- Fixes the top of one landing leg to the underside of a drone's hub.
- Datum: the point where the leg's axis meets that underside. The axis leans 16° from the vertical.
- Hub plate: level, 2.28 mm thick, with four 4.5 mm holes on a 21 mm square round the datum, one side of the square along the lean. Screws can only come from above.
- Leg: drawn tube, 20 mm outside, true to 0.08 mm. Its top end is 15 mm down the axis, and a 4.5 mm cross hole, square to the plane of lean, is 37 mm down.
- A tank wall passes about 23 mm from the axis just below the plate.
- Landing: 441 N up the leg and as much as 25 N m in the plane of lean.
- 600 a year; mud and crop spray.

The lean is the only awkward thing here. If the body is round about the leg's axis, it can be turned and bored from 6061 bar in the ordinary way, and one slanted cut at 16° makes the face that lies on the hub.

Four M4 threads, 9 mm deep, go in square to that face, so the plate's screws enter straight. With two screws on each side, 25 N m over 21 mm puts about 600 N on each.

The head is 42 mm across, which covers the screw square and stays inside the tank's 23 mm. Below it a cone runs down to a 26 mm sleeve with a wall of 2.9 mm. The seat is bored 20.12 mm, to take the tube's scatter, and holds it over 37 mm. A floor at 15 mm stops the tube, and a chamfered mouth leads it in. One M4 bolt crosses both at 37 mm. A 14 mm hole runs on through the head.

The part in CadQuery (millimetres):

```python
"""Leg socket."""

import cadquery as cq

PITCH = {3: 0.5, 4: 0.7, 5: 0.8, 8: 1.25}
CLEAR = {3: 3.4, 4: 4.5, 5: 5.5}
TUBE_PLAY = 0.12  # a bored seat over its drawn tube, which strays by 0.08
LEG_D = 20
SPLAY = 16
CUP_R, CUP_SLEEVE_R, CUP_FLOOR, CUP_END, CUP_BOLT, CUP_SCREWS = 21, 13, 15, 52, 37, 10.5


def revolved(profile):
    """The solid that a (radius, height) profile sweeps about the z axis."""
    return cq.Workplane("XZ").polyline(profile).close().revolve(360, (0, 0, 0), (0, 1, 0))


def tapped(d, depth):
    """The cutter of a blind metric thread, down from the origin; its core hole goes three pitches deeper."""
    core, floor = (d - PITCH[d]) / 2, depth + 3 * PITCH[d]
    return revolved([(0, 0), (d / 2, 0), (d / 2, -depth), (core, -depth), (core, -floor), (0, -floor - 0.6 * core)])


CUP_FACE = cq.Plane.XY().rotated((0, SPLAY, 0))  # the slanted face that lies on the hub
CUP_OUTSIDE = [(CUP_SLEEVE_R - 1, -CUP_END), (CUP_SLEEVE_R, 1 - CUP_END), (CUP_SLEEVE_R, -21), (CUP_R, -12), (CUP_R, 8)]
LEG_SEAT = LEG_D + TUBE_PLAY
CUP_INSIDE = [(LEG_SEAT / 2 + 0.5, -CUP_END), (LEG_SEAT / 2, 0.5 - CUP_END), (LEG_SEAT / 2, -CUP_FLOOR), (7, -CUP_FLOOR)]
CUP_THREAD = 9

above = cq.Workplane(CUP_FACE).box(4 * CUP_R, 4 * CUP_R, CUP_R, centered=(True, True, False))
thread = tapped(4, CUP_THREAD).val()
threads = (
    cq.Workplane(CUP_FACE)
    .rarray(2 * CUP_SCREWS, 2 * CUP_SCREWS, 2, 2)
    .eachpoint(lambda loc: thread.moved(loc), True)
)
bolt = cq.Workplane("XZ", origin=(0, 0, -CUP_BOLT)).circle(CLEAR[4] / 2).extrude(CUP_R, both=True)

socket = revolved(CUP_OUTSIDE + [(7, 8)] + CUP_INSIDE[::-1]).cut(above).cut(threads).cut(bolt)

result = socket
```
